- The part holds the first clamp of a Ø32 cable conduit beside a robot's shoulder, where the conduit starts its arc to the moving arm.
- Datum: midway between two M6 threads, 20 mm apart vertically, in a flat upright face of the turret: a pad 24 mm wide and 44 high, centred on the datum.
- The clamp's foot is 58 × 30 with two M4 screws 48 apart. Its centre belongs 43.5 mm behind the datum, 70 mm above it and 37 mm out from the face, with the 58 mm side upright.
- The conduit must leave outward from the face, leaning 30° backward.
- A motor's flank stands 31 mm ahead of the datum, from 65 mm up.
- Load: up to 5 Nm at the mounting, from the conduit's push and hard stops.
- Coolant splash; 300 needed yearly.

The clamp needs a sloping seat away from the wall, which one bend in a plate provides. I use 4.76 mm S235, laser-cut, bent and zinc-plated; it is thick enough to be tapped M4 for the clamp, so no nuts are needed.

The foot lies on the turret and turns into the leg 22 mm behind the screws. The leg is bent up by 60°, so it leans back 30°, and the conduit leaves along it. It is 58 mm long and ends level with the clamp's edge. The plate is 119 mm high, from 20 mm below the datum to the clamp's upper edge at 99.

Ahead of the screws the foot runs only 13 mm, which leaves 18 mm to the motor. The pad under it ends at 12 mm, and that edge is the lever for the screws: 5,000 / 12 = 417 N shared by two M6. Bending in so wide a plate is negligible.

CAD program (build123d, mm):

```python
"""Cable bracket. The origin is the datum: x points ahead, y down and z out from the turret's face."""

import math
from collections import namedtuple
from build123d import *

def facing(normal, x_dir):
    """Planes that look one way, by the point that they pass through."""
    return lambda x=0, y=0, z=0: Plane((x, y, z), x_dir=x_dir, z_dir=normal)


top = facing((0, 0, 1), (1, 0, 0))
near = facing((0, -1, 0), (1, 0, 0))


def polar(radius, degrees):
    return radius * math.cos(math.radians(degrees)), radius * math.sin(math.radians(degrees))


def grid(xs, ys):
    return tuple((x, y) for x in xs for y in ys)


Screws = namedtuple("Screws", "m length grip points standard", defaults=[((0, 0),), "ISO4762"])
PITCH = {3: 0.5, 4: 0.7, 5: 0.8, 6: 1, 8: 1.25, 10: 1.5}
CLEARANCE = {3: 3.4, 4: 4.5, 5: 5.5, 6: 6.6, 8: 9, 10: 11}
COUNTERBORE = {3: 6.5, 4: 8, 5: 10, 6: 11, 8: 15, 10: 18}
COUNTERSINK = 2.24  # ISO 10642: head to thread
PLATE = 4.76
CENTRE = ((0, 0),)
CLAMP_SIZE = (58, 30, 4)
CLAMP_SCREWS = Screws(4, 16, 11.5, grid((-24, 24), (0,)))
BRACKET_SCREWS = Screws(6, 16, PLATE, grid((0,), (-10, 10)))
BRACKET_HEEL, BRACKET_CORNER, BRACKET_DROP, BRACKET_BEND = 13, 22, 20, 5  # the foot's edges, from the middle of its screws, and the bend's inner radius
BRACKET_LEAN, BRACKET_CLAMP_AT = 30, (70, 43)  # the leg leans back from the motor; the clamp's place, above the screws and along the leg


def outline(corners):
    """A face in XY from corners (x, y) or (x, y, radius); radii shrink where a side is too short for them."""
    points = [Vector(c[0], c[1]) for c in corners]
    count = len(points)
    sides = [points[(k + 1) % count] - points[k] for k in range(count)]
    ways = [side.normalized() for side in sides]
    halves = [math.acos(max(-1, min(1, ways[k - 1].dot(ways[k])))) / 2 for k in range(count)]
    wanted = [(c[2] if len(c) > 2 else 0) * math.tan(h) for c, h in zip(corners, halves)]
    room = [min(1, side.length / max(wanted[k] + wanted[(k + 1) % count], 1e-9)) for k, side in enumerate(sides)]
    cuts = [wanted[k] * min(room[k - 1], room[k]) for k in range(count)]
    edges = []
    for k, point in enumerate(points):
        start, end = point + ways[k] * cuts[k], points[(k + 1) % count] - ways[k] * cuts[(k + 1) % count]
        if cuts[k] > 1e-6:
            middle = point + (ways[k] - ways[k - 1]).normalized() * cuts[k] * math.tan(halves[k] / 2)
            edges.append(Edge.make_three_point_arc(point - ways[k - 1] * cuts[k], middle, start))
        if (end - start).length > 1e-6:
            edges.append(Edge.make_line(start, end))
    face = Face(Wire(edges))
    return face if face.normal_at().Z > 0 else -face


def revolved(profile, plane=Plane.XY):
    """A solid of revolution about the plane's normal, from corners (radius, height)."""
    return plane.location * Solid.revolve(Plane.XZ * outline(profile), 360, Axis.Z)


def prism(plane, corners, height, mode=Mode.ADD):
    """An outline extruded from the plane, along its normal or, with a negative height, against it."""
    extrude(plane * outline(corners), height, dir=plane.z_dir, mode=mode)


def disc(d, start, end, edge=0):
    return [(0, start), (d / 2, start), (d / 2, end, edge), (0, end)]


def at(plane, point, height=0):
    """The plane, moved to a point on it and along its normal."""
    return Plane(plane.from_local_coords((*point, height)), x_dir=plane.x_dir, z_dir=plane.z_dir)


def sunk(plane, profile, points=CENTRE):
    add([revolved(profile, at(plane, point)) for point in points], mode=Mode.SUBTRACT)


def drill_point(d):
    return d / 2 / math.tan(math.radians(59))


def tap_drill(m):
    return round(m - PITCH[m] + 0.01, 1)


def thread_depths(screws):
    """Depths of the thread and of the drilled hole under it."""
    thread = math.ceil(screws.length - screws.grip + 1.6 * PITCH[screws.m])
    return thread, thread + round(4 * PITCH[screws.m]) / 2


def tapped(plane, screws, through=0):
    """Threads for the screws: blind, or through a wall of that thickness."""
    r, core = screws.m / 2, tap_drill(screws.m) / 2
    thread, hole = thread_depths(screws)
    blind = [(0, 0), (r, 0), (r, -thread), (core, -thread), (core, -hole), (0, -hole - drill_point(2 * core))]
    sunk(plane, disc(screws.m, 0, -through) if through else blind, screws.points)


def cleared(plane, screws, above=0):
    """Holes for the screws, from the face that their heads bear on; counterbored so far above it."""
    r, seat = CLEARANCE[screws.m] / 2, COUNTERBORE[screws.m] / 2
    if screws.standard == "ISO10642":
        sink = COUNTERSINK * screws.m / 2
        head = [(0, 0), (sink, 0), (r, r - sink)]
    else:
        head = [(0, above), (seat, above), (seat, 0), (r, 0)] if above else [(0, 0), (r, 0)]
    sunk(plane, [*head, (r, -screws.grip), (0, -screws.grip)], screws.points)


def angle_strip(edge, width, heel, corner, leg, lean):
    """A foot that runs from its heel along -x to its corner, and a leg that leans outward from there."""
    tip = Vector(-corner, 0) + Vector(polar(leg, 90 + lean))
    inner_tip = tip + Vector(polar(PLATE, lean))
    inner_corner = PLATE * math.tan(math.radians(90 - lean) / 2) - corner
    prism(near(y=edge), [(heel, 0), (heel, PLATE), (inner_corner, PLATE, BRACKET_BEND), (inner_tip.X, inner_tip.Y), (tip.X, tip.Y), (-corner, 0, BRACKET_BEND + PLATE)], width)


def leg_face(corner, lean):
    """The outer face of such a leg; its y runs up from the corner."""
    x, z = polar(1, 180 + lean)
    return Plane((-corner, 0, 0), x_dir=(0, -1, 0), z_dir=(x, 0, z))


def bracket_clamp_seat():
    return at(leg_face(BRACKET_CORNER, BRACKET_LEAN), BRACKET_CLAMP_AT)


def bracket_extent():
    """The cable bracket ends with its clamp: its width, and its leg's length."""
    return BRACKET_DROP + BRACKET_CLAMP_AT[0] + CLAMP_SIZE[0] / 2, BRACKET_CLAMP_AT[1] + CLAMP_SIZE[1] / 2


width, leg = bracket_extent()
with BuildPart() as bracket:
    angle_strip(BRACKET_DROP, width, BRACKET_HEEL, BRACKET_CORNER, leg, BRACKET_LEAN)
    cleared(top(z=PLATE), BRACKET_SCREWS)
    tapped(bracket_clamp_seat(), CLAMP_SCREWS, through=PLATE)

result = bracket.part
```
